- Sets a busbar hook for bars 5 or 10 mm thick, and takes the bar's push. Datum: the bar's front plane and top edge.
- Bar: pressed backwards by a contact 4 mm below its top edge; up to 120 N. It slides in from below.
- Hook: shaft 7.5 mm wide. A ledge inside its back wall lies 21.6 to 24 mm behind the plane and starts 8.9 mm above the bar's edge. A guide rib 1.5 mm wide faces the block's front, and a nib reaches to 2.4 mm from the block's centreline on one side. From 13.6 mm in front of the plane back to the ledge, and from 2.2 mm above the bar's edge, the shaft is wider: it reaches 8 mm from the centreline on the side away from the nib, with room for a lug.
- Changeover: a screwdriver from behind, rocking the block about a point 9.8 mm above the edge and 1 mm behind the plane, then lifting it away from the plane.
- Detent spring: 3 mm wide, 0.4 mm strip, pressed into the front about 20.8 mm behind the plane.
- A conductor 16.6 mm in front of the plane may serve as the lower stop.
- Live parts at 600 V; 60,000 a year.

The ledge is fixed, so the block carries two notches in its back, 5 mm apart. They put its sole 5.2 or 10.2 mm behind the plane, which leaves 0.2 mm over either bar. The tooth between the notches is 2.4 mm high and bears on 1.7 x 7 mm: 120 N gives 10 MPa. The bar pushes in front of the ledge, which tips the tooth further under it.

Rocking by 6 degrees moves the tooth 20.6 × sin 6° = 2.2 mm, so it clears. The groove for the nib widens towards the rear to allow this.

The sole is flat for 5.5 mm from the bar's edge, past the contact's line at 4 mm, then rises at 15 degrees to lead the bar in. A stem reaches forward to stop on the conductor.

PA6-GF30 insulates and takes the load. The block is moulded with its parting in the middle and cored from both sides to a 2 mm web. The screwdriver enters this coring. One slide forms the front grooves, including the ribbed pocket that grips the spring.

CAD program (build123d, mm):

```python
"""Thickness block. Two steps in its back take the hook's ledge: the upper for 5 mm bars, the lower for 10 mm.

It is drawn with the rear up: z counts backwards from the bar's front plane. The bar's top edge is at y = -1, and the block's front faces -y, down the bar.
"""

from math import copysign, radians, tan
from build123d import *

DRAFT = 0.5
WALL = 1.6
PLAY = 0.2
THIN_BAR = 5
THICK_BAR = 10
STOP_Y = -1
FOOT_Y = (-11.8, 12.3)
FOOT_H = 30
LEDGE_TOP = 24
LEDGE_Z = 21.6
CATCH_Y = 7.9
JAMB_Y = 1.2
NIB_X = 4.5
RIB_W = 1.5
BLOCK_X, BLOCK_W, BLOCK_Y, BLOCK_TOP = 2.1, 7, -4.5, 26.2
STROKE, SOLE_Z = THICK_BAR - THIN_BAR, THIN_BAR + PLAY
TOE_Y, TOE_TOP = -8.5, 12
TOE_Z, LEAD_ANGLE, LEAD_R = 5.7, 15, 1
HEEL_Y, HEEL_LUG, WEB_T, CAP_T = 9.6, 3, 2, 1.2
STEM_Y, STEM_T, STEM_GAP = 3.6, 2.4, 0.6
ROCK_Z = 1
ROCK_FULL = 6.5
CLIP_W, CLIP_T = 3, 0.4
CLIP_POCKET_Z, CLIP_POCKET_DEPTH, CLIP_BITE, CLIP_R = (20, 21), 3.4, 0.08, 1.6
RAIL_Z = -22
COPPER_T = 3
CONTACT_T = 0.8
COPPER_LEAVES = 3
LAP_T = COPPER_LEAVES * CONTACT_T
COPPER_Z = RAIL_Z + LAP_T
COPPER_TOP = COPPER_Z + COPPER_T


def span(size, centre=0):
    return centre - size / 2, centre + size / 2


def drafted(sketch, z, at, plane=Plane.XY, angle=DRAFT):
    """A sketch extruded from z[0] to z[1] with draft; it has its size at the height 'at'."""
    with BuildPart() as body:
        extrude(plane.offset(z[0]) * sketch, z[1] - z[0], dir=plane.z_dir)
        draft(body.faces() - body.faces().filter_by(plane), plane.offset(at), copysign(angle, z[1] - z[0]))
    return body.part


def plate(profile, thickness):
    """A side profile, drafted both ways from a parting line in its middle."""
    return [drafted(profile, (0, x), 0, Plane.YZ) for x in span(thickness)]


def paired(solids, about=Plane.YZ):
    return solids + [solid.mirror(about) for solid in solids]


def block_grooves():
    """In the block's front: room for the detent spring's loop and bend, the ribbed pocket that grips its tab, and a groove for the hook's guide rib."""
    grooves, free, grip, top = [], span(CLIP_W + 2 * PLAY), span(CLIP_W - 2 * CLIP_BITE), CLIP_POCKET_Z[1]
    for x, z, depth in ((free, (0, TOE_TOP + 1), 0), (free, (top - CLIP_T - CLIP_R, top), CLIP_R),
                        (grip, (top - CLIP_T + CLIP_BITE, top), CLIP_POCKET_DEPTH),
                        *[((edge, edge / 3), CLIP_POCKET_Z, CLIP_POCKET_DEPTH) for edge in grip],
                        (span(RIB_W + 2 * PLAY), (top + CAP_T, FOOT_H), WALL)):
        with BuildSketch() as section, Locations((sum(z) / 2, sum(x) / 2)):
            Rectangle(z[1] - z[0], abs(x[1] - x[0]))
        grooves.append(drafted(section.sketch, (FOOT_Y[0], BLOCK_Y + depth), BLOCK_Y + depth, Plane.ZX))
    return grooves


side, leg = BLOCK_W / 2, JAMB_Y + PLAY
heel, tooth, cap = LEDGE_Z - STROKE, LEDGE_TOP + PLAY - STROKE, BLOCK_TOP - CAP_T
lead = (TOE_Y + (TOE_Z - SOLE_Z) / tan(radians(LEAD_ANGLE)), SOLE_Z)
with BuildSketch() as profile:
    Polygon((leg, 0), (HEEL_Y, 0), (HEEL_Y, heel), (CATCH_Y, heel), (CATCH_Y, tooth), (HEEL_Y, tooth),
            (HEEL_Y, LEDGE_Z), (CATCH_Y, LEDGE_Z), (CATCH_Y, BLOCK_TOP), (BLOCK_Y, BLOCK_TOP),
            (BLOCK_Y, TOE_TOP), (TOE_Y, TOE_Z + WALL), (TOE_Y, TOE_Z), lead, (leg, SOLE_Z), align=None)
    # The sole is flat to beyond the contact's crown, and then leads the bar in
    fillet(profile.vertices().sort_by_distance(lead)[:2], LEAD_R)
    # A stem stops the block on the conductor when it is pushed down
    with Locations((STEM_Y, COPPER_TOP + STEM_GAP)):
        SlotOverall(WEB_T - COPPER_TOP, STEM_T, rotation=90, align=(Align.MIN, Align.CENTER))
with BuildSketch() as nib_groove:
    ahead = STOP_Y - 2 * PLAY
    Polygon((ahead, ROCK_Z), (leg, ROCK_Z), (leg + BLOCK_TOP * tan(radians(ROCK_FULL)), BLOCK_TOP + ROCK_Z), (ahead, BLOCK_TOP + ROCK_Z), align=None)
# From behind, a screwdriver enters the coring under the cap, and levers the block forward (-y) and up (+z)
with BuildSketch() as coring:
    low, waist, neck, back = SOLE_Z + WEB_T, CLIP_POCKET_Z[0] - 2 * WALL, BLOCK_Y + CLIP_POCKET_DEPTH + CAP_T, CATCH_Y - WALL
    Polygon((BLOCK_Y + WALL, low), (leg + WEB_T, low), (leg + WEB_T, HEEL_LUG), (back, HEEL_LUG),
            (back, cap), (neck, cap), (neck, waist), (BLOCK_Y + WALL, waist), align=None)
with BuildSketch() as lug, Locations((leg, 0)):
    Rectangle(HEEL_Y - leg, HEEL_LUG, align=Align.MIN)
with BuildPart() as block:
    add([*plate(profile.sketch, BLOCK_W), drafted(lug.sketch, (0, -side - HEEL_LUG), 0, Plane.YZ)])
    add(drafted(nib_groove.sketch, (side, NIB_X - BLOCK_X - PLAY), 0, Plane.YZ), mode=Mode.SUBTRACT)
    add(paired([drafted(coring.sketch, (side, WEB_T / 2), side, Plane.YZ)]), mode=Mode.SUBTRACT)
    add(block_grooves(), mode=Mode.SUBTRACT)

result = block.part
```
